Outer cover for the upper link of a robot leg, over cables and screw heads.

- Datum: hip axis at x 0, knee axis at x 325, z outward from the link's inner face at the hip; mm.
- The link is rounded to radius 74 at the hip and 54 at the knee.
- M4 threads in the link: (0, ±62) at z 18; (79, ±56) and (281, ±44) at z 32.
- A cable plug, 34 x 28, stands at x 182 up to z 36. Leads run along the middle: below z 23 where they leave the hip axis, up to z 37 from x 74 on.
- At the knee the lower link turns just inside the cover, with its outer face at z 12. It is 90 wide, folds to 30 degrees from the upper link, and its wheel end, rounded to radius 72 at 325 from the knee axis, then lies beside the hip. At the hip nothing may lie below z 0.
- The tyre's inner face is at z 56.
- Sun, rain, knocks from door frames. White.
- 400 a year.

Sunlight and a white colour point to ASA, coloured through so that scratches don't show a different core. Four hundred a year justify a mould, and the open shell draws straight off its core with sloping flanks.

The wall is 2.2 mm. Over the hip the cover is only 27 mm high; toward the knee it rises to 41, because the plug reaches z 36 and the leads z 37, and the inside then lies at 38.8. It tapers from 176 mm wide at the hip to 132 at the knee and stays 15 mm short of the tyre.

The rim cannot be flat. It runs at z 2 round the hip, then climbs to z 15 at x 100, so that the lower link swings past with 3 mm to spare. With the knee fully folded the link's edge passes under the slope near x 91, and about 1.7 mm is left there; it still clears. The mould's parting follows that step.

Six screws sit in wells, 8.2 mm wide at the bottom for an M4 button head, with 2.5 mm of plastic under each head.

CAD program (build123d, mm):

```python
"""Thigh cover."""

import math
from bisect import bisect
from functools import cache
from itertools import accumulate
from build123d import *

PITCH_X = 240
KNEE_X = 254
CLEAR = {3: 3.4, 4: 4.5, 5: 5.5, 6: 6.6, 8: 9.0}
DRAFT, BOSS_DRAFT = 0.6, 1  # degrees, in mouldings
SHELL_DRAFT = 0.05  # slope of sculpted flanks
THIGH_T, CRANK = 18, KNEE_X - PITCH_X
HIP_COVER_SCREWS = [(0, -62), (0, 62)]
THIGH_COVER_SCREWS = [(x, y) for x, half in ((79, 56), (281, 44)) for y in (-half, half)]
COVER_WALL, COVER_SEAT, BOSS_D, BOSS_BORE = 2.2, 2.5, 11.6, 8.2
THIGH_SKIN = [(-88, -88, 88, -20, 27, 6, 0), (10, -88, 88, -20, 29, 6, 0), (42, -87, 87, -20, 38, 6, 0), (68, -85, 85, -20, 41, 6, 0), (105, -82, 82, -20, 41, 6, 0),
              (215, -73, 73, -20, 41, 6, 0), (315, -66, 66, -20, 41, 6, 0), (391, -66, 66, -20, 41, 6, 0)]
THIGH_RIM = [(15, 2), (100, 15)]  # the cover's rim steps out over the shank
THIGH_ENDS = dict(start=(88, "z"), end=(66, "z"))


def drafted(d, height, draft=DRAFT):
    """What a diameter has shrunk to over a height."""
    return d - 2 * height * math.tan(math.radians(draft))


def widening(d, height, mode=Mode.ADD, draft=BOSS_DRAFT):
    """Bosses or cored holes that grow upward from the present locations."""
    Cone(d / 2, drafted(d, -height, draft) / 2, height, align=(Align.CENTER, Align.CENTER, Align.MIN), mode=mode)


def on(points, z):
    return Locations(*[(x, y, z) for x, y in points])


def half_oval(x, y0, y1, z0, z1, n, mid, side):
    """Half of a full oval across x, above (side 1) or below its widest line at mid."""
    y, half, high = (y0 + y1) / 2, (y1 - y0) / 2, (z1 if side > 0 else z0) - mid
    turns = [k * math.pi / 400 for k in range(401)]
    unit = [(math.copysign(abs(math.cos(t)) ** (2 / n), math.cos(t)), abs(math.sin(t)) ** (2 / n) if 0 < k < 400 else 0) for k, t in enumerate(turns)]
    fine = [Vector(x, y + u * (half - SHELL_DRAFT * v * abs(high)), mid + high * v) for u, v in unit]
    run = [0, *accumulate((b - a).length for a, b in zip(fine, fine[1:]))]
    spots = [(bisect(run, s := run[-1] * k / 16) - 1, s) for k in range(1, 16)]
    points = [fine[0], *(fine[i] + (fine[i + 1] - fine[i]) * ((s - run[i]) / (run[i + 1] - run[i])) for i, s in spots), fine[-1]]
    ways = [Vector(0, -SHELL_DRAFT, way * side) * (run[-1] / 16) for way in (1, -1)]
    return Face(Wire([Edge.make_spline(points, ways, parameters=list(range(17)), scale=False), Edge.make_line((x, y0, mid), (x, y1, mid))]))


def closed_end(row, depth, how):
    """Rows that close an end over depth, as a "dome" or as a barrel about "z"."""
    x, y0, y1, z0, z1, n, mid = row
    steps = [(f, f if how == "dome" else 1 - (1 - f) ** 4 * 1.3) for f in (0.12, 0.2, 0.3, 0.4, 0.5, 0.6, 0.7, 0.8, 0.87, 0.93, 0.97, 0.99, 1)]
    return [(x + depth * (1 - math.sqrt(1 - f * f)), y0 * f, y1 * f, mid + (z0 - mid) * g, mid + (z1 - mid) * g, n, mid) for f, g in steps]


def evened(rows, count=36):
    """Rows at even steps, on curves that pass through the given ones and never overshoot them."""
    steps = [math.hypot(b[0] - a[0], max(abs(v - u) for u, v in zip(a[1:5], b[1:5]))) for a, b in zip(rows, rows[1:])]
    rates = [[(v - u) / h for u, v in zip(a, b)] for a, b, h in zip(rows, rows[1:], steps)]
    slopes = [rates[0], *([2 * p * q / (p + q) if p * q > 0 else 0 for p, q in zip(a, b)] for a, b in zip(rates, rates[1:])), rates[-1]]
    out = []
    for i in range(count):
        s, k = i * sum(steps) / (count - 1), 0
        while k < len(steps) - 1 and s > steps[k]:
            s, k = s - steps[k], k + 1
        t, h = s / steps[k], steps[k]
        out.append([(1 + 2 * t) * (1 - t) ** 2 * a + t * (1 - t) ** 2 * h * p + t * t * (3 - 2 * t) * b + t * t * (t - 1) * h * q for a, b, p, q in zip(rows[k], rows[k + 1], slopes[k], slopes[k + 1])])
    return out


def half_shell(rows, side, start, end, wall=0.0):
    """Sections of a half shell along x through rows (x, y0, y1, z0, z1, fullness, widest line); with wall, of the room inside it."""
    rows = [(x, y0 + wall, y1 - wall, z0 + wall, z1 - wall, n, mid - side * bool(wall)) for x, y0, y1, z0, z1, n, mid in rows]
    first = closed_end((rows[0][0] + wall, *rows[0][1:]), start[0] - wall, start[1])
    last = closed_end((rows[-1][0] - wall, *rows[-1][1:]), wall - end[0], end[1])
    return [half_oval(*row, side) for row in evened(first + rows[1:-1] + last[::-1])]


THIGH_BOSSES = [(HIP_COVER_SCREWS, THIGH_T), (THIGH_COVER_SCREWS, THIGH_T + CRANK)]


def under_thigh_rim():
    (x0, z0), (x1, z1) = THIGH_RIM
    side = Wire.make_polygon([(x, 0, z) for x, z in ((-150, -40), (450, -40), (450, z1), (x1, z1), (x0, z0), (-150, z0))])
    return Pos(0, -150, 0) * Solid.extrude(Face(side), (0, 300, 0))


@cache
def make_thigh_cover():
    with BuildPart() as room:
        loft(half_shell(THIGH_SKIN, 1, wall=COVER_WALL, **THIGH_ENDS))
        for screws, z in THIGH_BOSSES:
            with on(screws, z):
                widening(BOSS_D, 20, Mode.SUBTRACT)
    with BuildPart() as part:
        loft(half_shell(THIGH_SKIN, 1, **THIGH_ENDS))
        add(room.part, mode=Mode.SUBTRACT)
        add(under_thigh_rim(), mode=Mode.SUBTRACT)
        for screws, z in THIGH_BOSSES:
            with on(screws, z + COVER_SEAT):
                widening(BOSS_BORE, 20, Mode.SUBTRACT)
                Hole(CLEAR[4] / 2, COVER_SEAT + 1)
    return part.part


result = make_thigh_cover()
```
